Closed lower body that keeps a robot mower's electronics dry, to IP54. Millimetres from the ground under the rear axle's middle; nose toward −y.
- A welded frame stands in it at z 180, and at z 144 behind y −60. M6 screws from below at x/y 0/−578, 0/−420, ±113/−766, ±179/−680, ±235/−316, ±195/−229, ±195/−130.
- Motor cans, 90 across, pass the floor at 0/−680 and ±235/−420 and shift 5 forward in mid-travel. Round each, from 45°, twelve M4 screws, 158 circle, and a ring 174 across press a rubber boot's flange to the floor from below.
- Grommet holes at x/z, for walls 3.5 to 5.5. Front: 62 at 0/245, 40 at ±126/228, 28 at ±24/308. Rear: 30 at ±174/318, 28 at ±143/234 and ±143/274. Sides: 100 round the axle, z 200, between tyres at x ±248.
- Glands M16 × 1.5, front ±72/300. Switch and fuse M32, rear ±35/204. Floor drain M12 × 1.5, −117/156.
- Cover 3.7 thick, 2 above the rim, with foam tape 25 × 3 squeezed between. Its M5 screws: ±74/−828, ±205/−770, ±296/−695, ±383/−574, ±408/−426, ±369/−277, ±276/−164, ±257/−14, ±257/132, ±151/213, 0/213.
- 400 a year.

The frame carries the loads, so this part only has to be tight and hold its shape. One vacuum-formed ASA sheet gives a floor and walls without a seam.

I make the wall 5 mm. That lies inside the grommets' range and gives the M16 × 1.5 glands just over three threads. It is a mean: the walls add about 0.9 m² to a sheet of about 1 m², so the sheet must start about 10 mm thick, and it thins unevenly. The formed walls must keep 3.5 to 5.5 mm at the grommets, and at least 4.5 mm at the glands for three threads. It is formed upside down, with 2° of draft and 16 mm outside radii along the floor.

The floor steps down from z 175 to 130 behind the deck. Inside, that leaves 9 mm under the lowest part of the frame, and the drain goes in this lowest floor.

The three wells are 108 mm across. They clear the motor cans by 9 mm, and by about 4 mm when the cans shift forward. Frame screws get 7.6 mm holes, because a formed floor does not repeat like a machined one.

The rim turns outward and follows the cover's underside. Its holes are 6.4 mm, for heat-set M5 inserts.

The model, in CadQuery:

```python
"""Tub. The shell is the cover that lies over its rim."""

import math
import cadquery as cq

SIDES = (1, -1)
DOWN = (0, 0, -1)
RIGHT = (-1, 0, 0)
CLEAR = {3: 3.4, 4: 4.5, 5: 5.5, 6: 6.6, 8: 9, 10: 11, 12: 13}
INSERT_HOLE = {4: 5.6, 5: 6.4}  # heat-set inserts, 6.3 and 7.1 over the knurl
SHELL_WALL = 3.7
CROWN = [(-1120, 305), (-1050, 349), (-1020, 363), (-960, 385), (-900, 401), (-828, 413), (-770, 420), (-695, 429), (-574, 442), (-426, 457), (-277, 466), (-160, 470), (0, 470), (340, 470)]
RIDGE = [(-780, 60, 90, 100, 130, 0), (-745, 95, 135, 150, 190, 3), (-700, 135, 185, 205, 252, 11), (-630, 172, 222, 248, 320, 22), (-550, 188, 240, 274, 362, 28), (-450, 192, 246, 284, 385, 29), (-350, 192, 246, 286, 374, 22), (-270, 192, 240, 275, 334, 12), (-215, 196, 228, 250, 286, 4), (-175, 200, 220, 235, 255, 0)]
RIDGE_BLEND = 8
POD_SEAT = (-612, 461, 5)  # the flat top of the hump: y, z and tilt
HUMP_FLAT, HUMP_FLANK, HUMP_NOSE, HUMP_TAIL = (56, -704), 135, 72, (-500, -200)
RIM_SCREWS = [(74, -828), (205, -770), (296, -695), (383, -574), (408, -426), (369, -277), (276, -164), (257, -14), (257, 132), (151, 213), (0, 213)]
TUB_WALL, TUB_DRAFT, TUB_EDGE, RIM_ROOT, TUB_PLAN_Z = 5, 2, 16, 7, 450
TUB_PLAN = [(172, -811, 28), (200, -735, 110), (368, -612, 150), (368, -305, 90), (239, -250, 45), (239, 198, 30)]
TUB_FLOOR, BOX_FLOOR, BOX_FRONT = 175, 130, -72
RIM_GAP = 2
TUB_RIM = [(152, -846, 60), (410, -597, 320), (428, -331, 320), (282, -150, 200), (275, 225, 95)]
FLOOR_SCREWS = [(0, -578), (113, -766), (179, -680), (235, -316), (195, -229), (195, -130), (0, -420)]
WELL_D, VENT_AT, GLAND_AT, GLAND_THREAD = 108, (-117, 156), (72, 300), 16
PANEL_AT = (35, 204)
PANEL_THREAD = 32
SPACER_D = 16
HANDLE_D = 18
HANDLE_X = 174
HANDLE_Z = 318
SCRAPER_SCREWS = [(143, 234), (143, 274)]
AXLE_Z = 200
DRIVE_FLANGE = 88
ROCK_Z = 245
STOP_PIN_AT = (126, 228)
STOP_COLLAR = 28
PIVOT_COLLAR = 50
NOSE_SCREWS = (24, 308)
HEADS = [(0, -680), (235, -420), (-235, -420)]
BOOT_CIRCLE = 79
RING_SCREWS = 12  # close enough for the ring to press the boot's flange all round
SEAL_ROOM = 6


def tan(degrees):
    return math.tan(math.radians(degrees))


def polar(r, count, turn=0):
    return [(r * math.cos(a), r * math.sin(a)) for a in (math.radians(turn + 360 * k / count) for k in range(count))]


def both(points):
    """A half outline or pattern with its mirror image about x = 0."""
    return [*points, *[(-p[0], *p[1:]) for p in reversed(points) if p[0]]]


def facing(origin, way):
    """A place whose z points that way."""
    return cq.Plane(origin, normal=way)


def outline(workplane, points):
    """A closed wire through (x, y) or (x, y, corner radius)."""
    spots, corners = [cq.Vector(p[0], p[1], 0) for p in points], []
    for k, p in enumerate(points):
        a, b = (spots[k - 1] - spots[k]).normalized(), (spots[(k + 1) % len(spots)] - spots[k]).normalized()
        r, half = p[2] if len(p) > 2 else 0, a.getAngle(b) / 2
        start, end = [spots[k] + v * (r / math.tan(half)) for v in (a, b)]
        middle = spots[k] + (a + b).normalized() * (r / math.sin(half) - r) if r else spots[k]
        corners.append((r, start, middle, end))
    wire = workplane.moveTo(corners[-1][3].x, corners[-1][3].y)
    for r, start, middle, end in corners:
        wire = wire.lineTo(start.x, start.y)
        if r:
            wire = wire.threePointArc(middle, end)
    return wire.close()


def through(rows, at):
    """The other columns of a table where its first is `at`, on curves that never overshoot."""
    at = min(max(at, rows[0][0]), rows[-1][0])
    k = min(sum(r[0] <= at for r in rows) - 1, len(rows) - 2)
    step = rows[k + 1][0] - rows[k][0]
    t, out = (at - rows[k][0]) / step, []
    for c in range(1, len(rows[0])):
        rate = [(rows[j + 1][c] - rows[j][c]) / (rows[j + 1][0] - rows[j][0]) for j in (max(k - 1, 0), k, min(k + 1, len(rows) - 2))]
        a, b = (2 * p * q / (p + q) if p * q > 0 else 0 for p, q in zip(rate, rate[1:]))
        out.append((1 + 2 * t) * (1 - t) ** 2 * rows[k][c] + t * (1 - t) ** 2 * step * a + t * t * (3 - 2 * t) * rows[k + 1][c] + t * t * (t - 1) * step * b)
    return out


def ease(t):
    t = min(max(t, 0), 1)
    return t ** 3 * (10 - 15 * t + 6 * t * t)


def ramp(u, blend):
    """0 below zero and u above it, with the corner blended."""
    if abs(u) >= blend:
        return max(u, 0)
    t = u / blend
    return blend * (3 + 8 * t + 6 * t * t - t ** 4) / 16


def crown(y):
    """Height of the band round the shell's top."""
    return sum(w * through(CROWN, y + d)[0] for d, w in ((-24, 1), (-12, 2), (0, 2), (12, 2), (24, 1))) / 8


def top_height(x, y):
    """Height of the shell's top: the band, two ridges and the hump."""
    x = abs(x)
    foot_in, crest_in, crest_out, foot_out, high = through(RIDGE, y)
    rise = (ramp(x - foot_in, RIDGE_BLEND) - ramp(x - crest_in, RIDGE_BLEND)) / (crest_in - foot_in)
    fall = (ramp(x - crest_out, RIDGE_BLEND) - ramp(x - foot_out, RIDGE_BLEND)) / (foot_out - crest_out)
    aside = max(x - HUMP_FLAT[0], 0)
    away = math.hypot(aside / HUMP_FLANK, ramp(HUMP_FLAT[1] - y + 0.45 * aside, 8) / HUMP_NOSE)
    seat = POD_SEAT[1] + (y - POD_SEAT[0]) * tan(POD_SEAT[2])
    hump = (seat - crown(y)) * (1 - ease(away)) * (1 - ease((y - HUMP_TAIL[0]) / (HUMP_TAIL[1] - HUMP_TAIL[0])))
    return crown(y) + high * (rise - fall) + hump


def on_top(x, y, below=0):
    """A plane on the shell's top, or so far below it."""
    normal = cq.Vector(top_height(x - 1, y) - top_height(x + 1, y), top_height(x, y - 1) - top_height(x, y + 1), 2).normalized()
    return facing(cq.Vector(x, y, top_height(x, y)) - normal * below, normal)


def through_wall(place, d):
    """A hole down the z of a place on a wall's outer face."""
    return cq.Solid.makeCylinder(d / 2, TUB_WALL + 2, place.origin + place.zDir, place.zDir * -1)


def rim_places(below=0):
    return [on_top(x, y, below) for x, y in both(RIM_SCREWS)]


def tub_face(side, z):
    """The outer face of the tub's front (-1) or rear (1) wall at that height."""
    return TUB_PLAN[0 if side < 0 else -1][1] - side * (TUB_PLAN_Z - z) * tan(TUB_DRAFT)


def tub_body(wall):
    """The tub's outside as one solid up through its rim, or with wall the room inside it."""
    top = 500
    step = [(-900, 0), (BOX_FRONT + wall + 6, 0), (BOX_FRONT + wall + 6, BOX_FLOOR - 20), (BOX_FRONT + wall, TUB_FLOOR + wall, 2 + TUB_WALL + wall), (-900, TUB_FLOOR + wall)]
    body = (
        outline(cq.Workplane(cq.Plane((0, 0, top), RIGHT, DOWN)), both(TUB_PLAN))
        .offset2D((top - TUB_PLAN_Z) * tan(TUB_DRAFT) - wall)
        .extrude(top - BOX_FLOOR + 10, taper=TUB_DRAFT)
        .cut(cq.Workplane("XY").box(1000, 2000, BOX_FLOOR + wall, centered=(True, True, False)))
        .cut(outline(cq.Workplane("YZ", origin=(-400, 0, 0)), step).extrude(800))
    )
    # all edges round the two floors and up the step, but not the ends of the step's own rounding
    low = cq.selectors.BoxSelector((-500, -900, 0), (500, 400, TUB_FLOOR + wall + 0.1), boundingbox=True)
    rounding = cq.selectors.BoxSelector((-1, BOX_FRONT - 20, BOX_FLOOR + 10), (1, BOX_FRONT + 20, TUB_FLOOR + 10))
    return body.edges(low - rounding).fillet(TUB_EDGE - wall)


def above_rim(wall):
    """All that lies over the rim's top, or over its underside."""
    line = [on_top(500, y, SHELL_WALL + RIM_GAP + wall).origin for y in range(-940, 341, 32)]
    return (
        cq.Workplane("YZ", origin=(600, 0, 0))
        .spline([(p.y, p.z) for p in line])
        .lineTo(line[-1].y, 520)
        .lineTo(line[0].y, 520)
        .close()
        .extrude(-1200)
    )


GLANDS = [facing((s * GLAND_AT[0], tub_face(-1, GLAND_AT[1]), GLAND_AT[1]), (0, -1, -tan(TUB_DRAFT))) for s in SIDES]
PANELS = [facing((s * PANEL_AT[0], tub_face(1, PANEL_AT[1]), PANEL_AT[1]), (0, 1, -tan(TUB_DRAFT))) for s in SIDES]
VENTS = [facing((*VENT_AT, BOX_FLOOR), DOWN)]


def on_wall(side, spots):
    """Places on the outer face of the tub's front (-1) or rear (1) wall, for pins that pass its middle at these (x, z)."""
    drop = TUB_WALL / 2 * math.sin(math.radians(TUB_DRAFT))
    return [facing((x, tub_face(side, z - drop), z - drop), (0, side, -tan(TUB_DRAFT))) for x, z in spots]


SEALS = {"Pivot seal": (PIVOT_COLLAR, on_wall(-1, [(0, ROCK_Z)])), "Stop seal": (STOP_COLLAR, on_wall(-1, both([STOP_PIN_AT]))), "Nose seal": (SPACER_D, on_wall(-1, both([NOSE_SCREWS]))),
         "Handle seal": (HANDLE_D, on_wall(1, both([(HANDLE_X, HANDLE_Z)]))), "Lower seal": (SPACER_D, on_wall(1, both(SCRAPER_SCREWS[:1]))), "Upper seal": (SPACER_D, on_wall(1, both(SCRAPER_SCREWS[1:]))),
         "Drive gasket": (DRIVE_FLANGE, [facing((s * (TUB_PLAN[-1][0] - (TUB_PLAN_Z - AXLE_Z) * tan(TUB_DRAFT)), 0, AXLE_Z), (s, 0, -tan(TUB_DRAFT))) for s in SIDES])}
RING_HOLES = polar(BOOT_CIRCLE, RING_SCREWS, 45)
BOOT_SCREWS = [(x + u, y + v) for x, y in HEADS for u, v in RING_HOLES]


def wall_holes():
    holes = [through_wall(at, pin + 2 * SEAL_ROOM) for pin, places in SEALS.values() for at in places]
    holes += [through_wall(at, PANEL_THREAD + 0.5) for at in PANELS]
    holes += [through_wall(at, d) for d, places in ((GLAND_THREAD, GLANDS), (12, VENTS)) for at in places]
    return holes + [through_wall(at, INSERT_HOLE[5]) for at in rim_places(SHELL_WALL + RIM_GAP)]


def tub_form(wall, margin):
    """The tub's body, blended into a slab that lies on the rim and stands out from it by margin."""
    front, rear = TUB_RIM[0][1] - margin, TUB_RIM[-1][1] + margin
    room = cq.Workplane("XY", origin=(0, (front + rear) / 2, 300)).box(2 * (TUB_RIM[2][0] + margin), rear - front, 205, centered=(True, True, False))
    # the edges where the walls run into the slab
    root = cq.selectors.BoxSelector((-400, -830, 300), (400, 215, 500), boundingbox=True)
    return tub_body(wall).union(above_rim(TUB_WALL - wall).intersect(room)).edges(root).fillet(RIM_ROOT + wall)


tub = (
    outline(cq.Workplane("XY", origin=(0, 0, 100)), both(TUB_RIM))
    .extrude(400)
    .intersect(tub_form(0, 10))
    .cut(tub_form(TUB_WALL, 20))
)
tub = (
    tub.copyWorkplane(cq.Workplane("XY", origin=(0, 0, TUB_FLOOR)))
    .pushPoints(HEADS)
    .circle(WELL_D / 2)
    .cutBlind(TUB_WALL)
    .pushPoints(both(FLOOR_SCREWS))
    .circle((CLEAR[6] + 1) / 2)
    .cutBlind(TUB_WALL)
    .pushPoints(BOOT_SCREWS)
    .circle((CLEAR[4] + 0.5) / 2)
    .cutBlind(TUB_WALL)
)
tub = tub.cut(cq.Compound.makeCompound(wall_holes()))

result = tub
```
